Design a lid that protects a robot hand's control board when the back of the hand is opened. Origin on the board's top face, x/y in mm.

- Outline to match: −34/−25, −12/−25, −12/−11, −2/−11, −2/−28.5, 6.5/−28.5, 10/−25, 29/−25, 35/−19, 35/11, 23/11, 23/24, −34/24; all corners rounded to a radius of 2.5.
- It shares the board's M2 × 8 screws at −30.5/−21.5, 25/−21.8, 19.8/20.5, −30.5/12.5. They pass the 1.6 mm board into 3 mm inserts.
- Flat-lead sockets whose latches must be reached: −27.5/23, −8/23.5, 10/23.5, 29/10, 1.6/−20, turned 9, 2.5, −4, −8 and 69°.
- Open at the USB socket 35/−2.5, sensor jack 35/−13 and power socket −19/−25.
- Leave 3 mm over the low parts; stay within 6 mm above the board.
- The voltage regulator gives off about 0.4 W.
- 200 a year, indoors.

The lid must cover the low parts yet leave eight connectors open, so it is a shallow tray with windows: a 1.2 mm roof on a 1 mm rim, 4.4 mm high in all. That leaves 3.2 mm over the board.

It is filament-printed in ABS lying on its roof, so rim and posts rise from a flat plate and need no support.

Four 5.6 mm posts carry the screws. Their heads seat 3.4 mm above the board, because 3.4 + 1.6 + 3 = 8 mm fills the inserts with the given screw. Each flat-lead socket has a 13 × 12 mm window, turned with it, so a finger or tweezers can reach the latch. Where a slanted window would leave a sliver of rim, the rim is cut away square. Eight slots, 14 × 2 mm, let the warm air out.

CAD program (CadQuery, mm):

```python
"""Upper tray. A lid over the board's parts, open at each socket."""

import math
import cadquery as cq

M2_CLEAR = 2.2
ROOTS = {
    "index": cq.Location((35.6, 5, 199.5), (0, 1, 0), 9),
    "middle": cq.Location((10.7, 2.5, 202.5), (0, 1, 0), 2.5),
    "ring": cq.Location((-13.5, -0.5, 196), (0, 1, 0), -4),
    "little": cq.Location((-35.5, -4, 183.5), (0, 1, 0), -8),
    "thumb": cq.Location((49.5, -2, 123), (0, 0, 1), -17)
    * cq.Location((0, 0, 0), (0, 1, 0), 85)
    * cq.Location((0, 0, 0), (0, 0, 1), -5),
}
FINGERS = ("index", "middle", "ring", "little")
LEAD_AT = -10
ROD_AHEAD = {"index": 6.1, "middle": 6.3, "ring": 7, "little": 7}  # of the knuckle's hinge line
FINGER_SETBACK, THUMB_SETBACK, THUMB_RISE, THUMB_MOUTH = 33, 28, 21, (2, -8.5, -6)
BOARD = cq.Location(cq.Plane(origin=(0, 17, 125), xDir=(-1, 0, 0), normal=(0, 1, 0)))
BOARD_R = 2.5
BOARD_OUTLINE = [(-34, -25), (-12, -25), (-12, -11), (-2, -11), (-2, -28.5), (6.5, -28.5), (10, -25), (29, -25), (35, -19), (35, 11), (23, 11), (23, 24), (-34, 24)]
BOARD_HOLES = [(-30.5, -21.5), (25, -21.8), (19.8, 20.5), (-30.5, 12.5)]
LEAD_SPAN = {"index": 9, "middle": 11, "ring": 4.5, "little": 6, "thumb": 8}  # from a lead's root to its socket's mouth
USB_AT, SENSOR_AT, POWER_AT = (35, -2.5), (35, -13), (-19, -25)  # mouths of the micro-B, 3.5 mm and JST PH sockets
UPPER_H = 4.4
UPPER_ROOF = 1.2
UPPER_RIM = 1
UPPER_SEAT = 3.4
POST_D, LATCH_WINDOW = 5.6, (13, 12)
SOCKET_WINDOWS = [(USB_AT, (13, 28)), (SENSOR_AT, (28, 11)), (POWER_AT, (8, 17))]
RIM_GAPS = [((-35, 21.4), (8, 10)), ((24.5, 11), (6, 12)), ((3, -20), (14, 21))]  # square off the rim where a slanted window runs out
VENTS_AT, VENTS, VENT_PITCH, VENT = (-6, 3), 8, 5, (14, 2)


def point(frame, x=0, y=0, z=0):
    return (frame * cq.Location((x, y, z))).toTuple()[0]


def case_place(name):
    root = ROOTS[name]
    if name in FINGERS:
        return root * cq.Location((0, -ROD_AHEAD[name], -FINGER_SETBACK))
    return cq.Location(point(root, *THUMB_MOUTH), (0, 1, 0), 90 - THUMB_RISE) * cq.Location((0, 0, -THUMB_SETBACK))


def lead_socket(name):
    """The mouth of an actuator's socket in x and y, with z = 0 on the board's top face; its y points to the lead, which bends toward the case's rear."""
    case = BOARD.inverse * case_place(name)
    x, y, _ = point(case)
    mouth_x, mouth_y, _ = point(case, z=LEAD_AT - LEAD_SPAN[name])
    angle = math.degrees(math.atan2(mouth_x - x, y - mouth_y))
    return cq.Location((mouth_x, mouth_y, 0), (0, 0, 1), angle)


def window(size, place):
    block = cq.Workplane("XY").box(*size, UPPER_H, centered=(True, True, False)).edges("|Z").fillet(1)
    return block.val().moved(place)


tray = cq.Workplane("XY").polyline(BOARD_OUTLINE).close().extrude(UPPER_H).edges("|Z").fillet(BOARD_R)

posts = cq.Workplane("XY").pushPoints(BOARD_HOLES).circle(POST_D / 2).extrude(UPPER_H - UPPER_ROOF)
cavity = (
    tray.faces("<Z").wires().toPending()
    .offset2D(-UPPER_RIM)
    .extrude(UPPER_H - UPPER_ROOF, combine=False)
    .cut(posts)
)
tray = tray.cut(cavity)

for name in ROOTS:
    tray = tray.cut(window(LATCH_WINDOW, lead_socket(name)))
for (x, y), size in SOCKET_WINDOWS + RIM_GAPS:
    tray = tray.cut(window(size, cq.Location((x, y, 0))))

vents = (
    cq.Workplane("XY")
    .center(*VENTS_AT)
    .rarray(VENT_PITCH, 1, VENTS, 1)
    .slot2D(*VENT, 90)
    .extrude(UPPER_H)
)
tray = tray.cut(vents)

result = (
    tray.copyWorkplane(cq.Workplane("XY", origin=(0, 0, UPPER_H)))
    .pushPoints(BOARD_HOLES)
    .cboreHole(M2_CLEAR + 0.2, 4.2, UPPER_H - UPPER_SEAT)
)
```
